This limb links a robot's shoulder to its arm-twist joint. Origin: shoulder roll axis, which runs along y; z up, arm hanging.

- Shoulder fork: its ears' inner faces are at y −31.5 and 34.
- Roll drive, inside the limb: output face at y −31.5, pilot 56 mm across and 8 mm long, six M4 screws on radius 33. Its body is 76 mm across and ends at y 28.5. The rim of its cover, 76.45 mm across, must be steadied.
- Twist joint below: a ring meets the limb at z −187, with a 76.55 mm spigot and twelve M2.5 screws on radius 40.5. Its drive, 76 mm across, reaches up to z −122.5.
- A lead joins both drives inside.
- Load: 80 N m peak, as bending or as twist.
- Quantity: 200 a year, one form for both arms.

Both drives go inside, so the limb is a shell round them. I mill it from a 6061-T6 block, shape the outside from both sides and open it from the lower end.

At the top, flats at y ±30.5 clear the fork's ears. The roll drive's pilot locates it at one end, and the 76.5 mm pocket steadies its cover at the other.

The lower bore is 76.6 mm and runs up to z −67, which leaves 55 mm above the twist drive for the lead. Two overlapping 50 mm bores carry on into the roll drive's pocket.

Outside, the limb is 92 mm across at its widest and about 86 mm at the lower end. That leaves a wall of nearly 5 mm, with the M2.5 threads near its middle. Twelve of them share 80 N m. As twist, that is 80 / (12 × 0.0405) = 165 N across each; as bending, it pulls the outermost with up to twice that, 330 N, which an M2.5 screw bears easily. Bending stress in that tube is only a few N/mm², so 6061 is strong enough.

The model, in CadQuery:

```python
"""Upper arm."""

import math
import cadquery as cq

FAR = 500  # past any piece
UPPER_ARM = 280
D = 76
LENGTH = 60
NOSE = 56  # the pilot that a link holds
SHOULDER = 8
IDLE_PILOT = D + 0.5
FORK_GAP = 31.5
ELBOW_REACH = 85
ARM_ROWS = [(-42, 42, 38, 5), (14, 42, 39, 4.5), (48, 42, 42, 2.5), (88, 46, 46, 2), (140, 45, 45, 2), (192, 43, 43, 2)]


def section(depth, a, b, fullness):
    """The outline across Z. Fullness 2 is an ellipse, 6 nearly a rectangle."""
    pull = min((8 * 0.5 ** (1 / fullness) - 4) / 3, 1)
    edges = []
    for wide, high, way in ((-a, b, 1), (a, b, -1), (a, -b, 1), (-a, -b, -1)):
        points = [(wide, 0), (wide, pull * high), (pull * wide, high), (0, high)][::way]
        edges.append(cq.Edge.makeBezier([cq.Vector(x, y, -depth) for x, y in points]))
    return cq.Wire.assembleEdges(edges)


def rounded_end(row, depth):
    """Rows that close an end over depth, as a barrel with rounded rims."""
    x, a, b, fullness = row
    rows = []
    for f in (0.12, 0.2, 0.3, 0.4, 0.5, 0.6, 0.7, 0.8, 0.87, 0.93, 0.97, 0.99, 1):
        high = 1 - (1 - f) ** 4 * 0.2
        rows.append((x + depth * (1 - math.sqrt(1 - f * f)), a * f, b * high, fullness))
    return rows


def even(rows, count=44):
    """Rows at even steps, on curves that pass through the given ones and never overshoot them."""
    steps = [math.hypot(b[0] - a[0], max(abs(v - u) for u, v in zip(a[1:3], b[1:3]))) for a, b in zip(rows, rows[1:])]
    rates = [[(v - u) / h for u, v in zip(a, b)] for a, b, h in zip(rows, rows[1:], steps)]
    slopes = [rates[0], *([2 * p * q / (p + q) if p * q > 0 else 0 for p, q in zip(a, b)] for a, b in zip(rates, rates[1:])), rates[-1]]
    out = []
    for i in range(count):
        s, k = i * sum(steps) / (count - 1), 0
        while k < len(steps) - 1 and s > steps[k]:
            s, k = s - steps[k], k + 1
        t, h = s / steps[k], steps[k]
        out.append([(1 + 2 * t) * (1 - t) ** 2 * a + t * (1 - t) ** 2 * h * p + t * t * (3 - 2 * t) * b + t * t * (t - 1) * h * q
                    for a, b, p, q in zip(rows[k], rows[k + 1], slopes[k], slopes[k + 1])])
    return out


def limb(rows):
    """A loft downward through rows (depth, half size in X, half size in Y, fullness), closed at the top."""
    rows = rounded_end(rows[0], -rows[0][0]) + rows[1:]
    return cq.Workplane(obj=cq.Solid.makeLoft([section(*r) for r in even(rows)]))


end = ELBOW_REACH - UPPER_ARM + SHOULDER
arm = limb(ARM_ROWS)
arm = arm.cut(cq.Workplane("XY", origin=(0, 0, end)).rect(2 * FAR, 2 * FAR).extrude(-FAR))

# Flats between the fork's ears
flat = cq.Workplane("XY", origin=(0, FORK_GAP - 1, -43)).box(2 * FAR, FAR, FAR, centered=(True, False, False))
arm = arm.cut(flat).cut(flat.mirror("XZ"))

# Pilot bore, the drive's pocket and counterbored holes for its screws
seat = cq.Workplane("XZ", origin=(0, SHOULDER - FORK_GAP, 0))
arm = arm.cut(seat.circle(NOSE / 2).extrude(SHOULDER))
pocket = cq.Workplane("XZ", origin=(0, SHOULDER - FORK_GAP, 0)).circle(IDLE_PILOT / 2).extrude(-LENGTH)
arm = arm.cut(pocket)
arm = (
    arm.copyWorkplane(cq.Workplane("XZ", origin=(0, -FORK_GAP, 0)))
    .polarArray(33, 0, 360, 6)
    .cboreHole(4.5, 7.6, SHOULDER - 3, depth=SHOULDER)
)

arm = arm.cut(cq.Workplane("XY", origin=(0, 0, end)).circle((D + 0.6) / 2).extrude(120))
for x in (11, -11):
    arm = arm.cut(cq.Workplane("XY", origin=(x, 4.5, end)).circle(25).extrude(-10 - end))

# Tapped holes, blind with the core drilled on past the thread
size, pitch, depth = 2.5, 0.45, 7.5
thread = cq.Workplane("XY", origin=(0, 0, end)).polarArray(40.5, 15, 360, 12).circle(size / 2).extrude(depth)
core = (
    cq.Workplane("XY", origin=(0, 0, end + depth))
    .polarArray(40.5, 15, 360, 12)
    .circle((size - pitch) / 2)
    .extrude(2 * pitch)
)
arm = arm.cut(thread).cut(core)

result = arm
```
